In a robot joint, a drive board's 50 A motor bridge has to lose its heat to the motor's aluminium can below it. Measure from the joint's axis, x outward, and up from the can's rear face. The board's underside is 35 mm up. Its hot strip reaches from x = 37 to 49 mm and is 46 mm long across x; an insulating filler 0.8 mm thick and of 6 W/mK will lie under it. A brake, Ø88 mm and 20 mm high, sits on the can round the axis, below the strip. One of its screw heads, Ø7 mm and 4 mm high, stands on top of it at x = 33.8 mm, 19.5 mm to one side. The can offers two M4 threads, 7.5 mm deep, at x = 53, 9 mm to either side. The board is lifted off from above for service. Each robot has three such joints, which makes 600 parts a year; nothing may reach beyond 70 mm from the axis.

The heat has to go down past the brake, so the block is a step. A foot stands outside the brake, from x = 45 to 59 mm, and a nose reaches inward over it to 37.5 mm. Both clear the brake by 1 mm. The brake's screw head reaches x = 37.3 mm and leaves the nose only 0.2 mm, while the block can shift by 0.25 mm on its own screws. So it is pushed outward while they are tightened.

Aluminium 6061 conducts well and mills cleanly. The outer step and the screw holes are cut from above, and the step under the nose from below, so two set-ups are enough. Both inner corners then come out sharp. Cut from the end, they would keep the cutter's radius, and the screw heads, 1 mm from the nose, would ride on it.

The top is 34.2 mm high, which leaves the filler its 0.8 mm. It measures 11 × 46 mm, so the filler costs 0.0008 / (6 × 0.000506) = 0.26 K for each watt. The narrowest metal on the heat's way down is the 4.6 mm between the step's two inner corners.

Outside the nose the block drops to 24 mm. There two M4 × 30 screws reach 6 mm into the can, and their heads stay well under the board.

The model, in build123d:

```python
"""Large heat block."""

from types import SimpleNamespace as Sizes
from build123d import *

CLEAR = {3: 3.4, 4: 4.5, 5: 5.5, 6: 6.6, 8: 9, 10: 11, 12: 13.5, 16: 17.5}
GAP_PAD = (1.5, 0.8)
FEED_D = 10
LARGE = Sizes(name="Large", tube=30, tube_d=32, tube_bore=26, tube_bearing=37, bore=34, spigot=38, pcd=48, screw=(5, 25), wave_t=16, cavity=60, hub=72,
              collar=76, journal=50, bearing=65, seat=48, flat=1.5, motor=115, gap=87, winding=6.5, rim=2.8, can_wall=5, brake=88, brake_h=20,
              brake_pcd=78, fix=4, brake_screw=30, ring=62, post_pcd=102, post=35, board=124, notch=(46, 19), rpm=3200, dowel=(6, 16),
              block=Sizes(w=46, foot=(45, 59), top=(37.5, 48.5), screws=(53, 9)), tabs={"branch": 64, "tube": 43},
              lead_r=50.5, lead_hole=5.5, lead=4.8, phase_r=54, phase_pitch=15, core=6.2, hose=FEED_D, snap=(48.8, 53.4), keeper=(90, 2))


def block_levels(t):
    """Underside of a heat block's nose, seat of its screws, and its top."""
    return t.brake_h + 1, t.brake_screw - 1.5 * t.fix, t.post - GAP_PAD[1]


t = LARGE

b, (nose, seat, top) = t.block, block_levels(t)
with BuildPart() as block:
    with BuildSketch(Plane.XZ):
        Polygon((b.foot[0], 0), (b.foot[1], 0), (b.foot[1], seat), (b.top[1], seat), (b.top[1], top), (b.top[0], top), (b.top[0], nose), (b.foot[0], nose), align=None)
    extrude(amount=b.w / 2, both=True)
    with Locations((b.screws[0], 0, seat)), GridLocations(0, 2 * b.screws[1], 1, 2):
        Hole(CLEAR[t.fix] / 2, seat)

result = block.part
```
